- Carries a driven wheel on the end of its shaft, in a 20 t cart.
- Datum: the face that the wheel's disc lies against; outward is positive.
- Shaft: 90.09 mm diameter from -136 to +13. A key, 25 wide and 125 long, stands 5 mm out of it.
- A spacer ring of 115 mm outside diameter stops the hub at -130.
- An end screw pulls on a washer, 105 across and 12 thick, which must bear on the hub and not on the shaft.
- Wheel disc: 30 thick, bore 170, six 22 mm holes on a 254 circle for M20 studs.
- A press-in cap, 110 in diameter and 12 deep, keeps water off the screw.
- Up to 72 kN, 25 mm inboard of the face; 3.9 kN m at most.
- 80 a year are needed.

From solid bar, this hub would start at about 94 kg and end near 27. At 80 a year, a simple pattern and core pay for themselves, so it is sand-cast in ductile iron and turned all over.

The bore is 90 mm against a shaft of 90.09. Shrunk on over 143 mm, it grips with roughly 65 MPa. At a friction of 0.12 that holds about 13 kN m, well over the 3.9 needed. The broached keyway is a second path.

A body of 170 mm leaves 34 mm of iron over the keyway. The flange is 292 x 25 mm, with six M20 threads for the studs. In front of it a 169.8 mm spigot centres the disc and reaches 2 mm past it.

The bore ends at +15, 2 mm beyond the shaft, so the washer pulls on the hub. A 110 mm mouth takes the washer and, outside it, the cap.

The model, in build123d:

```python
"""Drive hub."""

from typing import NamedTuple
from build123d import *

class Turned(NamedTuple):
    """A round piece from start along z. Each row is (diameter, end), or (diameter, end, diameter at the end) for a cone.
    Each blend is (diameter, z, radius), and rounds the corner of the outside that lies there."""

    start: float
    outside: list
    inside: list = []
    edge: float = 1
    blends: list = []


DISC_T = 30
DISC_Y = 970
PILOT_D = 170
STUD_PCD = 254
STUDS = 6
WHEEL_BORE = 90
HUB_FROM, HUB_FLOOR, HUB_FLANGE_D, HUB_FLANGE_T, HUB_NOSE_D, HUB_NOSE, HUB_MOUTH = 840, 985, 292, 25, 140, 40, 110
DRIVE_HUB = Turned(HUB_FROM - DISC_Y, [(PILOT_D, -HUB_FLANGE_T), (HUB_FLANGE_D, 0), (PILOT_D - 0.2, DISC_T + 2), (HUB_NOSE_D, HUB_NOSE)],
                   [(WHEEL_BORE, HUB_FLOOR - DISC_Y), (HUB_MOUTH, HUB_NOSE)], blends=[(HUB_NOSE_D, HUB_NOSE, 5)])  # from the face that takes the disc
WHEEL_KEY = (25, 14, 125, 9, 910)


def contour(start, rows, edge, inside=False, blends=()):
    """The (radius, z) corners of a row of diameters, with each edge that stands out chamfered, unless it is to be blended."""
    points, z = [], start
    for d, end, *last in rows:
        points += [(d / 2, z), ((last or [d])[0] / 2, end)]
        z = end
    points = [p for p, q in zip(points, [None, *points]) if p != q]
    beyond = 1e3 if inside else -1e3
    chain, corners = [Vector(beyond, start), *map(Vector, points), Vector(beyond, z)], []
    for a, b, c in zip(chain, chain[1:], chain[2:]):
        u, v = (b - a).normalized(), (c - b).normalized()
        if edge and u.cross(v).Z * (-1 if inside else 1) > 0.75 and all(b != Vector(d / 2, height) for d, height, _ in blends):
            size = min(edge, (b - a).length / 2.5, (c - b).length / 2.5)
            corners += [b - u * size, b + v * size]
        else:
            corners.append(b)
    return [(p.X, p.Y) for p in corners]


def half_section(piece):
    outside = contour(piece.start, piece.outside, piece.edge, blends=piece.blends)
    inside = contour(piece.start, piece.inside, piece.edge, True) if piece.inside else [(0, piece.start)]
    end = outside[-1][1]
    if inside[-1][1] < end:  # a solid piece, or a blind bore
        if piece.inside:
            inside = contour(piece.start, [*piece.inside, (0, end)], piece.edge, True)[:-3]
            inside[-1] = (0, inside[-1][1])
        inside.append((0, end))
    with BuildSketch(Plane.XZ, mode=Mode.PRIVATE) as section:
        Polygon(*outside, *reversed(inside), align=None)
        for d, z, radius in piece.blends:
            fillet(section.vertices().sort_by_distance((d / 2, z))[0], radius)
    return section.sketch


def keyway_top(bore, key):
    """From the axis to the floor of a hub's keyway."""
    return bore / 2 - key[3] + key[1] + 0.4


with BuildPart() as part:
    revolve(half_section(DRIVE_HUB), Axis.Z)
    with Locations((0, 0, HUB_NOSE)):
        Box(keyway_top(WHEEL_BORE, WHEEL_KEY), WHEEL_KEY[0], HUB_NOSE - DRIVE_HUB.start, align=(Align.MIN, Align.CENTER, Align.MAX), mode=Mode.SUBTRACT)
    with PolarLocations(STUD_PCD / 2, STUDS):
        Hole(20 / 2)

result = part.part
```
